At the tail of a camera quadcopter, one part must hold the video aerial's socket and steady the battery leads.

Datum: the lower plate's top, midway between two hexagonal posts at x = ±15.5 mm (5.5 mm over flats). The upper plate is 35 mm above.
- Socket: a 16 × 5.7 mm flange with M2 threads 12.2 mm apart. It sits 10.5 mm behind the posts and 19.9 mm up, leaning 28° back. A 4 mm body goes down through its seat. The 1.8 mm lead comes with both ends fitted, and neither passes a hole that fits the body. The aerial's nut is tightened by spanner.
- Leads: two, 4.5 mm thick, side by side, with undersides 26 mm up, tied 13.5 mm ahead of the posts by a 3.6 × 1.2 mm tie.
- Below the leads a transmitter stands 13.2 mm high, and the socket's lead needs room.

The aerial is 165 mm long and whips in a crash. We build 5,000 aircraft a year.

The aerial should bend its mount in a crash, not break it, so this is a TPU moulding pushed over both posts.

Two sleeves fill the 35 mm between the plates, which trap the part. Their bores narrow from 6.3 mm at the foot to 5.7 mm at the top, so the pins that form them draw out downward, and they grip the hexagons.

Behind the sleeves a 3 mm shelf slopes at 28° for the socket. Two 2.2 mm holes take the flange's screws, which resist the spanner. The lead can't be threaded through the 4.4 mm hole, so a slot about 2 mm wide lets it in from behind, and the flange bridges the slot.

Ahead of the posts a 28 mm wide saddle carries the leads at 26 mm, with two slots for the tie. Two ribs rise from it to the upper plate's level. Below, it is hollow, for transmitter and lead. The rear window's sides lean 4°, so the mould's halves shut on a slant without a slide.

CAD program (FreeCAD, mm):

```python
"""Tail holder. Two sleeves that fill the gap between the plates, a sloping shelf for the aerial's socket, and a ribbed saddle for the battery leads"""

import math
import FreeCAD as App
import Part
from FreeCAD import Vector

SIDES = (-1, 1)
BOTTOM_T = 3
ARM_T = 7.5
MIDDLE_T = 3
STANDOFF_H = 35
M3_HEAD_H = 1.65
M2_CLEAR = 2.2
Z_BOTTOM = M3_HEAD_H  # height above the ground; the aircraft stands on the screw heads under its lowest plate
Z_ARM = Z_BOTTOM + BOTTOM_T
Z_MIDDLE = Z_ARM + ARM_T
Z_DECK = Z_MIDDLE + MIDDLE_T
TAIL_X, TAIL_Y = 15.5, 102.5
SOFT_TUBE_D, SOFT_DRAFT = 9.2, 0.5
SOFT_BORE = 5.7  # stretches over a standoff's corners, however they stand
AERIAL_LEAN, AERIAL_FOOT = 28, Vector(0, 113, 35)
FLANGE_PITCH = 12.2
HOLDER_T, SHELF_RIM, SHELF_HOLE, SHELF_OPENING = 3, 7.5, 4.4, 11
SHELF_SLOT = 2  # lets the pigtail's lead into the hole from behind, since neither of its ends goes through; the flange bridges it
WINDOW_W, WINDOW_L, SHUT_OFF = 13, 10, 4  # the window under the shelf, at its foot; its edges lean, so that the mould's halves shut on a slant
SADDLE_W, SADDLE_L, SADDLE_H, SADDLE_R, RIB_T, RIB_PITCH = 28, 18, 26, 2, 2.4, 24  # carries the battery leads
LEAD_TIE_Y, SADDLE_SLOT = 89, (1.8, 4.2)
BATTERY_LEAD_D = 4.5


def outline(corners, inset=0, z=0):
    """A polygon through corners (x, y, radius), counter-clockwise, with its sides moved inwards by inset."""
    points = [Vector(x, y, z) for x, y, radius in corners]
    bends = []
    for i, (x, y, radius) in enumerate(corners):
        before = (points[i] - points[i - 1]).normalize()
        after = (points[(i + 1) % len(points)] - points[i]).normalize()
        normals = Vector(-before.y - after.y, before.x + after.x, 0)
        corner = points[i] + normals * (inset / (1 + before.dot(after)))
        if not radius:
            bends.append((corner,))
            continue
        turn = math.atan2(before.cross(after).z, before.dot(after))
        side = 1 if turn > 0 else -1
        r = radius - side * inset
        reach = r * math.tan(abs(turn) / 2)
        start = corner - before * reach
        end = corner + after * reach
        centre = start + Vector(-before.y, before.x, 0) * (side * r)
        middle = centre + (corner - centre).normalize() * r
        bends.append((start, middle, end))
    edges = []
    for i, bend in enumerate(bends):
        if len(bend) == 3:
            edges.append(Part.Arc(*bend).toShape())
        edges.append(Part.LineSegment(bend[-1], bends[(i + 1) % len(bends)][0]).toShape())
    return Part.Wire(edges)


def drafted(corners, height, draft):
    """The outline raised from z = 0, with its sides leaning inwards by draft degrees."""
    inset = height * math.tan(math.radians(draft))
    return Part.makeLoft([outline(corners), outline(corners, inset, height)], True, True)


def both_sides(corners):
    return corners + [(-x, y, radius) for x, y, radius in reversed(corners)]


def slot(x, y, length, width, z):
    """A slot along y, round at both ends."""
    r = width / 2
    s = length / 2 - r
    a, b = Vector(x + r, y - s, z), Vector(x + r, y + s, z)
    c, d = Vector(x - r, y + s, z), Vector(x - r, y - s, z)
    return Part.Wire([
        Part.LineSegment(a, b).toShape(),
        Part.Arc(b, Vector(x, y + s + r, z), c).toShape(),
        Part.LineSegment(c, d).toShape(),
        Part.Arc(d, Vector(x, y - s - r, z), a).toShape(),
    ])


HOLDER_PLACE = Vector(0, TAIL_Y, Z_DECK)
HOLDER_SEAT = App.Placement(AERIAL_FOOT - HOLDER_PLACE, App.Rotation(Vector(1, 0, 0), -AERIAL_LEAN))
SHELF_BACK = HOLDER_SEAT.Base.y + SHELF_RIM
FLANGE_HOLES = [(side * FLANGE_PITCH / 2, 0) for side in SIDES]
SADDLE_SLOTS = [(side * (BATTERY_LEAD_D + SADDLE_SLOT[0] / 2), LEAD_TIE_Y - TAIL_Y) for side in SIDES]


def above_seat(offset=0):
    """The space above the shelf's slope, from offset along its normal."""
    return Part.makeBox(200, 200, 100, Vector(-100, -100, offset)).transformed(HOLDER_SEAT.toMatrix())


def holder_plan():
    return both_sides([(SADDLE_W / 2, -SADDLE_L, SADDLE_R), (SADDLE_W / 2, 0, 0), (TAIL_X + 1, 3.5, 0), (SHELF_RIM, SHELF_BACK, 4)])


def holder_window():
    """The opening between the two walls, under the shelf's rear edge."""
    y = SHELF_BACK - 2
    corners = both_sides([(WINDOW_W / 2, y - WINDOW_L / 2, 0), (WINDOW_W / 2, y + WINDOW_L / 2, 0)])
    return drafted(corners, SADDLE_H, SHUT_OFF).cut(above_seat(-HOLDER_T))


flare = STANDOFF_H * math.tan(math.radians(SOFT_DRAFT))
walls = [(TAIL_X, -SADDLE_L - 1, 0), (TAIL_X, 0.5, 0), (SHELF_OPENING / 2, SHELF_BACK - 1.5, 1), (SHELF_OPENING / 2, SHELF_BACK + 1, 0)]
hollow = drafted(both_sides(walls), SADDLE_H - HOLDER_T, SOFT_DRAFT).cut(above_seat(-HOLDER_T))
window = holder_window()

holder = drafted(holder_plan(), SADDLE_H, SOFT_DRAFT).cut(above_seat())
holder = holder.cut(hollow).cut(window)

added = []
rib_h = STANDOFF_H - SADDLE_H
rib_inset = rib_h * math.tan(math.radians(SOFT_DRAFT))
for side in SIDES:
    x, y = side * RIB_PITCH / 2, -SADDLE_L / 2
    foot = slot(x, y, SADDLE_L - 3, RIB_T, SADDLE_H)
    top = slot(x, y, SADDLE_L - 3 - 2 * rib_inset, RIB_T - 2 * rib_inset, STANDOFF_H)
    added.append(Part.makeLoft([foot, top], True, True))
    added.append(Part.makeCone(SOFT_TUBE_D / 2 + flare, SOFT_TUBE_D / 2, STANDOFF_H, Vector(side * TAIL_X, 0, 0)))
holder = holder.multiFuse(added).removeSplitter()

for side in SIDES:
    holder = holder.cut(Part.makeCone(SOFT_BORE / 2 + flare, SOFT_BORE / 2, STANDOFF_H, Vector(side * TAIL_X, 0, 0)))
for x, y in SADDLE_SLOTS:
    corner = Vector(x - SADDLE_SLOT[0] / 2, y - SADDLE_SLOT[1] / 2, 0)
    holder = holder.cut(Part.makeBox(*SADDLE_SLOT, SADDLE_H, corner))

shelf_holes = [Part.makeCylinder(SHELF_HOLE / 2, HOLDER_T, Vector(0, 0, -HOLDER_T))]
shelf_holes += [Part.makeCylinder(M2_CLEAR / 2, HOLDER_T, Vector(x, y, -HOLDER_T)) for x, y in FLANGE_HOLES]
for hole in shelf_holes:
    holder = holder.cut(hole.transformed(HOLDER_SEAT.toMatrix()))

lead_slot = both_sides([(SHELF_SLOT / 2, HOLDER_SEAT.Base.y, 0), (SHELF_SLOT / 2, SHELF_BACK, 0)])
holder = holder.cut(drafted(lead_slot, SADDLE_H, -SOFT_DRAFT))

result = holder.removeSplitter()
Part.show(result)
```
